Lid for the service opening of a robot's cast aluminium arm. Through the opening a fitter guides the harness and reaches an earth stud.
- Datum: the opening's centre. The opening is 116 mm across.
- Round it is a milled seat, 152 mm across and 1.5 mm below the arm's face.
- Six M4 tapped holes on a 134 mm circle.
- A soft flat gasket, 0.8 mm thick when squeezed, lies under the lid.
- The lid moves with the arm and carries no load, but must press the gasket evenly to IP54.
- It should stand out from the arm's face by no more than 5 mm, screw heads included.
- 400 a year.

A flat disc does the whole job, so I laser cut it from aluminium sheet: 150 mm across, with six plain 4.5 mm holes. The seat leaves it 1 mm of room all round.

The thickness has to keep the gasket pressed between screws that stand 67 mm apart. I take 3 mm. On the squeezed gasket in its 1.5 mm seat the lid stands 2.3 mm out of the arm. An M4 button head adds 2.2 mm, which makes 4.5 mm, just inside the limit. A countersunk head would be flatter, but it would need another operation.

The overlap on the seat is 17 mm wide. The screws lie near its middle, so they pull down on the gasket and don't tip the edge.

The model, in build123d:

```python
"""Arm hatch."""

import math
from typing import NamedTuple
from build123d import *

UP, DOWN = (Align.CENTER, Align.CENTER, Align.MIN), (Align.CENTER, Align.CENTER, Align.MAX)
OVER = Rot(180, 0, 0)


def sin(angle):
    return math.sin(math.radians(angle))


def cos(angle):
    return math.cos(math.radians(angle))


def polar(r, angle):
    return r * cos(angle), r * sin(angle)


def ring(d, count, start=0):
    return [polar(d / 2, start + 360 * k / count) for k in range(count)]


def side(y, x=0, z=0):
    """A frame that looks to the upper arm's side; its x and y are the link's x and z."""
    return Plane((x, y, z), x_dir=(1, 0, 0), z_dir=(0, -1, 0)).location


def spots(frame, points, turn=Rot()):
    return [frame * Pos(*point) * turn for point in points]


PITCH = {3: 0.5, 4: 0.7, 5: 0.8, 6: 1, 8: 1.25, 10: 1.5, 12: 1.75}
CLEAR = {3: 3.4, 4: 4.5, 5: 5.5, 6: 6.6, 8: 9, 10: 11, 12: 13.5}
SINK = {3: 6, 4: 8, 5: 9.5, 6: 11, 8: 14, 10: 17, 12: 20}


class Screws(NamedTuple):
    """A set of screws. Each place lies on the tapped face and looks out of it; grip is what they clamp."""

    d: int
    length: float
    grip: float
    places: list
    through: float = 0  # the wall's thickness, where the thread runs right through it
    standard: str = "ISO4762"
    washer: tuple = (0, 0, 0)  # bore, outside and thickness; it counts in the grip

    @property
    def seat(self):
        return self.grip - self.washer[2]

    @property
    def sink(self):
        return max(SINK[self.d], self.washer[1] + 0.5)

    @property
    def thread(self):
        return self.through or math.ceil(self.length - self.grip + 1.5 * PITCH[self.d])

    @property
    def drilled(self):
        return self.through or self.thread + math.ceil(2.5 * PITCH[self.d])

    def within(self, frame):
        return self._replace(places=[frame.inverse() * place for place in self.places])


GASKET_GAP = 0.8
ARM_Y = -90  # the upper arm's inner face
HATCH_D = 150
HATCH_T = 3
HATCH_Z = 470
HATCH_SEAT = 1.5
HATCH = side(ARM_Y - HATCH_SEAT, 0, HATCH_Z) * OVER
HATCH_SCREWS = Screws(4, 10, HATCH_T + GASKET_GAP, spots(HATCH, ring(134, 6)), standard="ISO7380")


def bore(places, d, depth, lead=0):
    """A round hole from each place down; lead chamfers its mouth."""
    with Locations(*places):
        Cylinder(d / 2, depth, align=DOWN, mode=Mode.SUBTRACT)
        if lead:
            Cone(d / 2, d / 2 + lead, lead, align=DOWN, mode=Mode.SUBTRACT)


def lifted(places, height):
    return [place * Pos(0, 0, height) for place in places]


def drill(screws, sunk=0):
    """The clearance holes of a set of screws, with counterbores that reach so far above the heads' seats."""
    bore(lifted(screws.places, screws.seat + 0.5), CLEAR[screws.d], screws.seat + 1)
    if sunk:
        bore(lifted(screws.places, screws.seat + sunk), screws.sink, sunk)


with BuildPart() as hatch:
    Cylinder(HATCH_D / 2, HATCH_T, align=UP)
    drill(HATCH_SCREWS.within(HATCH))

result = hatch.part
```
